Design the outer skin of a glass fridge door, which is foamed behind. The door is 697 wide and about 23 kg. Datum: its lower front corner on the hinge side.

A double pane, 555 x 1555, is bonded behind the skin, centred 348.5 across and 840.5 up; customers want to see through as much of it as they can. A handle profile forms the opposite edge: it takes the outer 16 and offers a 10 wide ledge behind your sheet. From the ledge it stays 26 wide to 46 back, then narrows to 16 at 58 back. A plastic rear frame closes the back, 70 behind the front, and ends 8 short of the hinge side.

The door can be turned over, so top and bottom edges carry the same things: hinge axis at 20 across, 24 back, with a 30 square tube of 1.5 wall behind, whose bore stays open; M6 screws at 44 and 110 across, 24 back; a lock tongue's pocket at 625.5 across, 21.7 back, opening 47 x 6; an 8 mm magnet at 348.5 across, 40 back. The fascia is 1693 up. 2,000 a year.

Seen from the front this is the door, so it is one sheet: DC01, 0.8 thick, laser cut, folded, welded at the corners and then powder coated. It measures 681 x 1681, which leaves the handle its 16 and the fascia a gap of 12.

The window is 515 x 1515, so the glass laps 20 behind it all round for bonding. Top, bottom and hinge side fold back 70 to meet the rear frame. The hinge side also turns in by 16, which gives that frame 8 to sit on. The handle side stays a raw edge, glued on the ledge, and the two end flanges are cut to the handle's outline there.

Both ends get the same holes: 27 square at the hinge tube, 6.6 for the screws, 47 x 6 for the tongue and 8.2 for the magnet. The hinge side's bends have an inside radius of 2, those at top and bottom 0.8, and the corners close to a 0.2 seam for welding. Only at the front, where the bends cross, a relief 3.8 wide and 2.8 high stays open: the weld must fill it and be ground flush before coating, or foam comes out there.

The part in CadQuery (millimetres):

```python
"""Door pan.

The origin is the middle of the door's front, 348.5 across and 840.5 up from the brief's datum.
x runs toward the hinge side, y up and z out of the front, so what lies behind the front has negative z.
"""

import cadquery as cq

W = 697
D = 867
X = W / 2
FRONT = -D / 2
T = 0.8
FLANGE = 40
SEAM, RELIEF = 0.2, 2.8  # at the welded corners
NUT_PITCH = 66
LOCK_X = -288
TONGUE_T = 3
TONGUE_IN = 20.2
TONGUE_Y = FRONT + TONGUE_IN + TONGUE_T / 2
DOOR_H, DOOR_T, GRIP_W, WINDOW_W, WINDOW_H = 1681, 70, 16, 515, 1515
HINGE_X = X - FLANGE / 2
HINGE_Y = FRONT + 24
TUBE = 30
TUBE_WALL = 1.5
GRIP_BACK = [(26, T), (26, 46), (GRIP_W, 58), (GRIP_W, DOOR_T)]
SWITCH_Y = FRONT + 40
PIVOT_X = HINGE_X - TUBE / 2 - NUT_PITCH / 2 - 9
LIP = 16

r = 2
left = GRIP_W - X
top = DOOR_H / 2
bend = X - r - T  # where the right flange's bend begins

face = cq.Workplane("XY", origin=(left, 0, -T)).box(
    bend - left, DOOR_H - 4 * T, T, centered=(False, True, False)
)

right_flange = (
    cq.Workplane("XZ")
    .moveTo(bend - 1, 0)
    .lineTo(bend, 0)
    .tangentArcPoint((X, -r - T), relative=False)
    .lineTo(X, r + T - DOOR_T)
    .tangentArcPoint((bend, -DOOR_T), relative=False)
    .lineTo(X - LIP, -DOOR_T)
    .lineTo(X - LIP, T - DOOR_T)
    .lineTo(bend, T - DOOR_T)
    .tangentArcPoint((X - T, r + T - DOOR_T), relative=False)
    .lineTo(X - T, -r - T)
    .tangentArcPoint((bend, -T), relative=False)
    .lineTo(bend - 1, -T)
    .close()
    .extrude(top - T - SEAM, both=True)
)

top_flange = (
    cq.Workplane("YZ", origin=(left, 0, 0))
    .moveTo(top - 2 * T - 1, 0)
    .lineTo(top - 2 * T, 0)
    .tangentArcPoint((top, -2 * T), relative=False)
    .lineTo(top, -DOOR_T)
    .lineTo(top - T, -DOOR_T)
    .lineTo(top - T, -2 * T)
    .tangentArcPoint((top - 2 * T, -T), relative=False)
    .lineTo(top - 2 * T - 1, -T)
    .close()
    .extrude(X - left)
)

# the flanges meet at a seam, with a relief where their bends cross
reliefs = (
    cq.Workplane("XY")
    .pushPoints([(X, -top), (X, top)])
    .box(2 * (r + T + 1), 2 * RELIEF, 2 * (r + T))
)

# what the grip takes of the door's left edge
grip_room = (
    cq.Workplane("XZ", origin=(-X, top, 0))
    .polyline([(0, 0), (GRIP_BACK[0][0], 0)] + [(x, -y) for x, y in GRIP_BACK[1:]] + [(0, -DOOR_T)])
    .close()
    .extrude(RELIEF)
)

# hinge tubes, lock keepers, pivot screws and switch magnets, through both the top and the bottom flange
openings = (
    cq.Workplane("XZ")
    .moveTo(HINGE_X, FRONT - HINGE_Y)
    .rect(TUBE - 2 * TUBE_WALL, TUBE - 2 * TUBE_WALL)
    .moveTo(LOCK_X + 11, FRONT - TONGUE_Y)
    .rect(47, 6)
    .pushPoints([(PIVOT_X + x, FRONT - HINGE_Y) for x in (-NUT_PITCH / 2, NUT_PITCH / 2)])
    .circle(6.6 / 2)
    .moveTo(0, FRONT - SWITCH_Y)
    .circle(8.2 / 2)
    .extrude(top + 10, both=True)
)

result = (
    face.union(right_flange)
    .union(top_flange)
    .union(top_flange.mirror("XZ"))
    .cut(reliefs)
    .cut(grip_room)
    .cut(grip_room.mirror("XZ"))
    .cut(cq.Workplane("XY").box(WINDOW_W, WINDOW_H, 4))
    .cut(openings)
)
```
